- Purpose: it ties one lifting chain to a stacker's fork carriage.
- Chain: leaf chain LH0846, pulling straight up. Its last link has two packs of plates, each 4.6 thick, centred 4.6 either side of the chain's middle, with holes for a hardened 5 mm pin. The plates reach 5.8 round the pin. The next link's plates sit between and outside these packs, and come down to 6.9 above the pin's axis.
- Carriage: a steel plate 30 thick, whose front face is 40.2 behind the pin's axis. Its back must stay flush.
- Load: 8 kN at rated load, 10 kN when the relief valve opens.
- Room, from the pin's axis and the chain's middle: 25 toward the truck's centre and 23 outward to fixed and moving plates; 22 ahead to a chain guide. At full lift a pulley's rim is 29 above.
- The chain must be detachable on site. With the forks down, the pin comes out toward the truck's centre: the fixed plate there has a notch at the pin's height, 24 high, that reaches 57 from the chain's middle. 400 a year.

A 5 mm pin is thin for 10 kN, so it must not bend. I make the lug a comb: two slots 5 wide and 14.5 deep take the plate packs, and the pin is held on both sides of each. That gives four shear planes, 10,000 / (4 × 19.6) = 128 MPa.

The tooth between the slots is only 4.2 wide and takes half the pull, about 240 MPa in its hole. That asks for 42CrMo4.

The body is 30 × 70 bar, sawn to 51.2 long. The pin hole is reamed while the block is solid, so the drill doesn't wander between teeth; then the slots are milled.

The pull acts 40 mm ahead of the plate and tries to open the joint at the bottom. Two M12 threads in the back, 20 and 50 below the pin, answer that: the lower screw sees about 5.8 kN. Flush screws come from behind the plate.

The part in CadQuery (millimetres):

```python
"""Chain lug. A comb: it carries the chain pin on both sides of each pack of plates."""

import cadquery as cq

SIDES = (-1, 1)
PITCH = {3: 0.5, 4: 0.7, 5: 0.8, 6: 1, 8: 1.25, 10: 1.5, 12: 1.75, 16: 2}
CHAIN_LAYER = 4.6
CHAIN_H = 11.6
CHAIN_PIN_D = 5
PULLEY_TREAD = 64
PULLEY_R = (PULLEY_TREAD + CHAIN_H) / 2
HEAD_PULLEY = (342, 2010)
LUG_PIN = (HEAD_PULLEY[0] + PULLEY_R, 340)
ANCHOR_HEAD = (-6.5, 18)
ANCHOR_SLOT = (5, 8)
CARRIAGE_Y = 420
LUG_W, LUG_H, LUG_NOSE, LUG_SCREW_Z = 30, 70, 11, (-20, -50)


def tapped(body, points, d, depth):
    """Blind threads, with the tap drill three pitches deeper."""
    drill = round(d - PITCH[d] + 0.001, 1)
    return (
        body.pushPoints(points).circle(d / 2).cutBlind(depth)
        .pushPoints(points).circle(drill / 2).cutBlind(depth + 3 * PITCH[d])
    )


back, top = CARRIAGE_Y - LUG_PIN[0], -ANCHOR_HEAD[0]
lug = (
    cq.Workplane("XZ", origin=(0, back, 0))
    .moveTo(0, top - LUG_H / 2)
    .rect(LUG_W, LUG_H)
    .extrude(back + LUG_NOSE)
    .pushPoints([(s * CHAIN_LAYER, (top - ANCHOR_SLOT[1]) / 2) for s in SIDES])
    .rect(ANCHOR_SLOT[0], top + ANCHOR_SLOT[1])
    .cutBlind(back + LUG_NOSE)
)
lug = tapped(lug, [(0, z) for z in LUG_SCREW_Z], 12, 23)
pin_hole = cq.Workplane("YZ", origin=(-LUG_W / 2, 0, 0)).circle(CHAIN_PIN_D / 2).extrude(LUG_W)

result = lug.cut(pin_hole)
```
